This ring closes the top of a manipulator's column. It clamps the slew bearing's outer ring and is also the track for the slew brake. Datum: the column's axis and the top of its neck.

The neck is 270 mm across, with sixteen M8 threads on a 255 mm circle, the first at 0 degrees. The bearing ring inside it is 240 mm across and stands 0.2 mm proud, to be nipped. A hub of 200 mm turns in the middle. The arm overturns the joint with 6.7 kN m.

A lining of 30 mm presses down with 3,000 N at radius 180 mm, anywhere in a swing of 324 degrees. A 22 mm stop peg, welded in, stands at the same radius, at 200 degrees. Indoor use. We need 60 a year.

The moment puts 4 x 6,700/(16 x 0.255) = 6.6 kN on the worst screw, and the plate must carry that inward to the bearing ring. I use 15 mm S355, cut by laser, with the sixteen 9 mm screw holes drilled.

The 222 mm bore covers 9 mm of the ring all round and clears the hub by 11. With 12 mm from the middle of that strip to the screws' circle, the plate bends at about 60 MPa. Welding the peg pulls the plate, so the underside is turned 1 mm deep afterwards, over 274 mm. That gives the neck and bearing one flat face.

The outside is 410 mm, 10 mm beyond the lining's track. The peg's hole is 22.4 mm, so the peg drops in before welding. The brake's track stays free of paint.

The model, in CadQuery:

```python
"""Top flange. Clamps the slew bearing, and is the disc of the slew brake. The brake's track is masked from the powder.

z = 0 is the underside as cut, 0.8 mm below the top of the neck. The turned face is at z = 1, on the bearing ring.
"""

import math
import cadquery as cq

FLANGE_D = 410
FLANGE_BORE = 222
FLANGE_T = 15
FLANGE_PCD, FLANGE_SCREWS = 255, 16
FACED = 1
FACED_D = 274
TURRET_BACK = -115
PILOT_PLAY = 0.4
EAR_REACH = 65
SLEW_BRAKE_R = EAR_REACH - TURRET_BACK
PEG_D = 22
SLEW_PEG_ANGLE = 200
CLEAR = {4: 4.5, 5: 5.5, 6: 6.6, 8: 9, 10: 11, 12: 13.5, 16: 17.5, 20: 22}


def polar(r, angle):
    return r * math.cos(math.radians(angle)), r * math.sin(math.radians(angle))


def bolt_circle(pcd, count, start=0):
    return [polar(pcd / 2, start + 360 * k / count) for k in range(count)]


faced = True

flange = (
    cq.Workplane("XY")
    .circle(FLANGE_D / 2)
    .circle(FLANGE_BORE / 2)
    .extrude(FLANGE_T)
    .faces(">Z")
    .workplane(origin=(0, 0, 0))
    .pushPoints(bolt_circle(FLANGE_PCD, FLANGE_SCREWS))
    .hole(CLEAR[8])
    .pushPoints([polar(SLEW_BRAKE_R, SLEW_PEG_ANGLE)])
    .hole(PEG_D + PILOT_PLAY)
)
if faced:
    flange = flange.cut(cq.Workplane("XY").circle(FACED_D / 2).extrude(FACED))

result = flange
```
